- Base of a robot finger: holds the knuckle axle and the bend drive, and rocks sideways on its own axle.
- Datum: the knuckle axis; y toward the back, z toward the fingertip.
- Knuckle: 3 mm axle in 4 mm bushes. A worm sector 4.2 mm wide and 15 mm across turns between them. The finger's cheeks are 10.7 mm apart; it bends by 78° and needs a stop when straight.
- A 1 mm link runs inside each cheek, on a pin at y 4.2, z 4.8.
- The fingertip's touch lead, 0.7 mm thick with a tab 2.5 mm wide, runs inside one cheek and down the fork's side at about y −5.3.
- Worm along z at y = 10. The gearhead screws in by M10 × 0.5, shoulder at z = −10.6; the motor is 12 mm across.
- Sideways axle along y at z = −22, toward the palm. It carries a sleeve and a cap of 8 mm bore, the sleeve's with a 0.7 mm chamfer at the root, and between them a sector with flats 6.5 mm apart, from y −3.9 to −8.1. One M3 screw clamps them.
- A grip of 118 N acts 22 mm above the knuckle.
- Indoors, greased. 8,000 a year.

The grip bends the sideways axle with 118 N × 44 mm = 5.2 N·m. On an 8 mm stub that is 103 MPa at the root, again and again. At 8,000 a year a die casting would be cheaper, but I don't trust its pores there, so the whole carrier is milled from 7075 and nickel plated. A 0.6 mm fillet eases the root. One of 1 mm would be too big for the sleeve's 0.7 mm chamfer: the sleeve would land on it and stand 0.16 mm off the spine. The smaller fillet raises the peak at the root from about 165 to 190 MPa, which 7075 still bears, as the load only comes and goes (95 MPa each way about a mean of 95, where the fatigue strength of about 160 falls to 160 × (1 − 95/570) = 133).

The stub grows from a spine 12 mm wide, hollowed behind so that the motor lies close. The hollow leaves 3.6 mm in the middle and 6.3 mm at the edges, which see about 140 MPa (4.7 N·m over 34 mm³).

Two flats, 6.46 mm across, slide into the sector and carry its torque. The fork's plates are 1.85 mm thick where the links and the touch lead pass, and full width elsewhere to hold 3 mm bushes. The worm's housing behind them ends in a dome, and its top at z = 9.4 catches the straight finger.

CAD program (CadQuery, mm):

```python
"""Finger carrier. Fork, domed worm housing and motor seat; the stub on its spine is the spread axle, and the sector turns it by its flats. It is cut from 7075, as a casting wouldn't bear the stub's load."""

import cadquery as cq

PIN = 2
PIN_HOLE = PIN
PIN_MOUTH = 2.3
SLIP = 0.02
LEAD_IN = 0.3
CLAMP = 0.15  # how far a journal ends short of the ring that is clamped on it
AXLE_BUSH = (4, 3)
PITCH = {1.6: 0.35, 2: 0.4, 2.5: 0.45, 3: 0.5, 8: 0.5, 10: 0.5}
MODULE = 0.5
WORM_D = 6
THRUST_BEARING = (3, 8, 3.5)
WORM_BUSH = (7, 2.5)
WORM_SHOULDER = 4.3
SHIM = (3.05, 6, 0.3)  # bore, outside, mean thickness; each drive is gauged dry, and gets the shim that leaves it 0.03 to 0.05
WORM_END = WORM_SHOULDER + WORM_BUSH[1]
MOTOR_FACE = -10.6
NOSE_TAP = -7.9
NOSE_DRILL = -7.4
BEND_SEAT = (10, THRUST_BEARING[1:])  # nose thread, and what lies at the worm's foot: a grip thrusts a bend worm with up to 370 N
THRUST_ROOM = 0.2  # round the thrust bearing, which finds its own centre
MOTOR_D = 12
BEND_TEETH = 28
BEND_CENTRES = (WORM_D + MODULE * BEND_TEETH) / 2
WHEEL_W = 4.2
KNUCKLE_PIN = (4.2, 4.8)
SLOT = 2.25
PLATE = 4.1
FORK = 5.2
STUB_Z, STUB_D, STUB_FLATS, STUB_FILLET, STUB_TAP = -22, 8, 6.5, 0.6, 7  # a grip on the first pad bends the stub with up to 5.2 N m; its fillet clears the sleeve's 0.7 chamfer
FLATS_PLAY = 0.04
SPINE, SPINE_HALF, SPINE_ROOT, CRADLE = (0.2, 6.5), 6, -7.6, MOTOR_D + 0.4  # its face and back, half width, top, and its hollow round the motor
FORK_FRONT, FORK_BOSS = -8.5, (12, -4.6)  # the boss round the worm's foot: diameter, top
FORK_SLOTS = [(-8.7, 12, 4.4), (0, 12, 5.5), (-7.6, 6.2, 7.8)]  # from z, to z, floor
FORK_BROW, FORK_DOME = [(-2.4, 6, 3), (-4, 2, 1.6), (FORK_FRONT, 1.2, 1.5)], 3.6
FORK_RELIEF = [(-10, -2.5), (-6.6, -2.5), (-6.6, -12), (-3.3, -12), (-3.3, 2.6, 1.5), (6.9, 2.6, 1.6), (6.9, 10), (-10, 10)]
ROOF = 9.4
BAR_T = 11.5
SPREAD_Y = -6
CAP_FLANGE = 1
CAP_FLOOR = 2
FLOAT = 0.05
SECTOR_FACES = (SPREAD_Y + WHEEL_W / 2, SPREAD_Y - WHEEL_W / 2)
CAP_FACE = -BAR_T - FLOAT - CAP_FLANGE
STUB_STEP, STUB_END = SECTOR_FACES[0] + CLAMP, CAP_FACE + CAP_FLOOR + CLAMP  # where its flats begin, and its end


def side_prism(corners, x0, x1):
    """A side outline (y, z) run from x0 to x1; a corner (y, z, r) is rounded."""
    body = cq.Workplane("YZ", origin=(x0, 0, 0)).polyline([c[:2] for c in corners]).close().extrude(x1 - x0)
    for y, z, r in [c for c in corners if len(c) == 3]:
        body = body.edges(cq.selectors.NearestToPointSelector(((x0 + x1) / 2, y, z))).fillet(r)
    return body


def lead_in(d, at, into):
    """A 45 degree cone, d wide at its mouth."""
    return cq.Solid.makeCone(d / 2, 0, d / 2, cq.Vector(*at), cq.Vector(*into))


def cross_hole(d, centre):
    return cq.Workplane("YZ").center(*centre).circle(d / 2).extrude(15, both=True)


d, (face, back) = STUB_D - SLIP, SPINE
stub = (
    cq.Workplane("XY", origin=(0, 0, STUB_Z))
    .moveTo(0, back)
    .lineTo(SPINE_HALF, back)
    .lineTo(SPINE_HALF, face)
    .lineTo(d / 2 + STUB_FILLET, face)
    .tangentArcPoint((-STUB_FILLET, -STUB_FILLET))
    .lineTo(d / 2, STUB_END + LEAD_IN)
    .lineTo(d / 2 - LEAD_IN, STUB_END)
    .lineTo(0, STUB_END)
    .close()
    .revolve(360, (0, 0, 0), (0, 1, 0))
)
flat = cq.Workplane("XY", origin=((STUB_FLATS - FLATS_PLAY) / 2, STUB_END, STUB_Z)).box(
    d, STUB_STEP - STUB_END, 2 * d, centered=(False, False, True)
)
stub = stub.cut(flat).cut(flat.mirror("YZ"))

# the dome: a half turn behind the worm's axis, and a straight run before it
dome = (
    cq.Workplane("XZ", origin=(0, BEND_CENTRES, 0))
    .moveTo(0, -15)
    .lineTo(FORK, -15)
    .lineTo(FORK, ROOF - FORK_DOME)
    .tangentArcPoint((-FORK_DOME, FORK_DOME))
    .lineTo(0, ROOF)
    .close()
    .revolve(180, (0, 0, 0), (0, 1, 0))
)
dome = dome.union(
    cq.Workplane("XY", origin=(0, BEND_CENTRES - 20, -15))
    .box(2 * FORK, 20, ROOF + 15, centered=(True, False, False))
    .edges("|Y and >Z")
    .fillet(FORK_DOME)
)

# the worm's housing with the knuckle's fork before it
housing_back = BEND_CENTRES + FORK + 1
fork_side = [(FORK_FRONT, MOTOR_FACE), (housing_back, MOTOR_FACE), (housing_back, ROOF), (3, ROOF, 3), *FORK_BROW]
carrier = side_prism(fork_side, -FORK, FORK).intersect(dome)

# boss, spine and stub
worm_foot = cq.Workplane("XY", origin=(0, BEND_CENTRES, MOTOR_FACE))
carrier = (
    carrier.union(worm_foot.circle(FORK_BOSS[0] / 2).extrude(FORK_BOSS[1] - MOTOR_FACE))
    .union(
        cq.Workplane("XY", origin=(0, face, STUB_Z))
        .box(2 * SPINE_HALF, back - face, MOTOR_FACE - STUB_Z, centered=(True, False, False))
    )
    .union(
        cq.Workplane("XY", origin=(0, face, MOTOR_FACE))
        .box(2 * SPINE_HALF, BEND_CENTRES - face, SPINE_ROOT - MOTOR_FACE, centered=(True, False, False))
    )
    .union(stub)
    .cut(worm_foot.circle(CRADLE / 2).extrude(-20))
)

relief = side_prism(FORK_RELIEF, PLATE, PLATE + 3)
carrier = carrier.cut(relief).cut(relief.mirror("YZ"))

# the stepped slot for the sector
for low, high, floor in FORK_SLOTS:
    carrier = carrier.cut(
        cq.Workplane("XZ", origin=(0, floor, 0))
        .center(0, (low + high) / 2)
        .rect(2 * SLOT, high - low)
        .extrude(20)
        .edges("|Y")
        .fillet(1.55)
    )

# the holes for bushes and link pins
for side in (1, -1):
    carrier = carrier.cut(lead_in(AXLE_BUSH[0] + 2 * LEAD_IN, (side * FORK, 0, 0), (-side, 0, 0)))
    carrier = carrier.cut(lead_in(PIN_MOUTH, (side * PLATE, *KNUCKLE_PIN), (-side, 0, 0)))
carrier = carrier.cut(cross_hole(AXLE_BUSH[0], (0, 0))).cut(cross_hole(PIN_HOLE, KNUCKLE_PIN))

# the gearhead's thread, the room for a thrust bearing and the bushes' seat
(nose, (foot, _)), bush = BEND_SEAT, WORM_BUSH[0]
worm_steps = [
    (nose, NOSE_TAP),
    (nose - PITCH[nose], NOSE_DRILL),
    (foot + THRUST_ROOM, THRUST_ROOM - WORM_SHOULDER - SHIM[2]),
    (bush, WORM_END - 0.5),
    (bush - 0.2, WORM_END),
]
for bore, top in worm_steps:
    carrier = carrier.cut(worm_foot.circle(bore / 2).extrude(top - MOTOR_FACE))
carrier = carrier.cut(lead_in(nose + 2 * LEAD_IN, (0, BEND_CENTRES, MOTOR_FACE), (0, 0, 1)))

# the stub's tapped hole
for bore, depth in [(3, STUB_TAP), (3 - PITCH[3], STUB_TAP + 2 * PITCH[3])]:
    carrier = carrier.cut(cq.Workplane("XZ", origin=(0, STUB_END, STUB_Z)).circle(bore / 2).extrude(-depth))

result = carrier
```
